At each end of its stroke an air cylinder's piston should slow down on trapped air instead of striking the cap. We need the plug that traps it, one on each side of the piston.

Each cap has a chamber 28 mm in diameter and at least 18 mm deep from its inner face. A lip seal for a 26 mm plug sits in it, its lip 2.4 mm below that face. Free, the lip closes to 25.2 mm. The piston moves at 300 mm/s and can come right up to the cap.

The plug sits on a rod seat of 13.985 mm. It is clamped with about 12.5 kN between the piston's flat end and the end of a 20 mm steel rod. 600 a year.

The seal fixes the outside at 26 mm, which leaves 1 mm all round in the chamber. I make the hub 17 mm long, so its tip stops at least 1 mm short of the chamber's floor when the piston meets the cap.

The last 3 mm taper to 24 mm. That is smaller than the free lip's 25.2 mm, so the nose enters without catching it. The remaining 14 mm are cylindrical, and with the lip 2.4 mm down they seal over the last 11.6 mm before the piston meets the cap.

The nose end takes the clamp on the narrow ring that it shares with the rod: 135 mm², or 93 MPa. Aluminium 6061 carries that and keeps the moving mass low. Nose, outside and the 14 mm H8 bore are turned in one chucking, so the plug runs true to the seal. Both bore mouths are chamfered 0.5 mm.

The part in OpenSCAD (millimetres):

```openscad
// Cushion hub. Its tapered nose enters the cushion seal

$fn = 96;

edge = 0.5;  // usual chamfer
piston_bore = 14;
hub_d = 26;
hub_l = 17;

bore = piston_bore / 2;
rim = hub_d / 2;

// Half section (radius, z) of a round piece.
module section(points) {
    polygon(points);
}

rotate_extrude()
    section([
        [bore, edge],
        [bore + edge, 0],
        [rim, 0],
        [rim, hub_l - 3],
        [rim - 1, hub_l],
        [bore + edge, hub_l],
        [bore, hub_l - edge]
    ]);
```
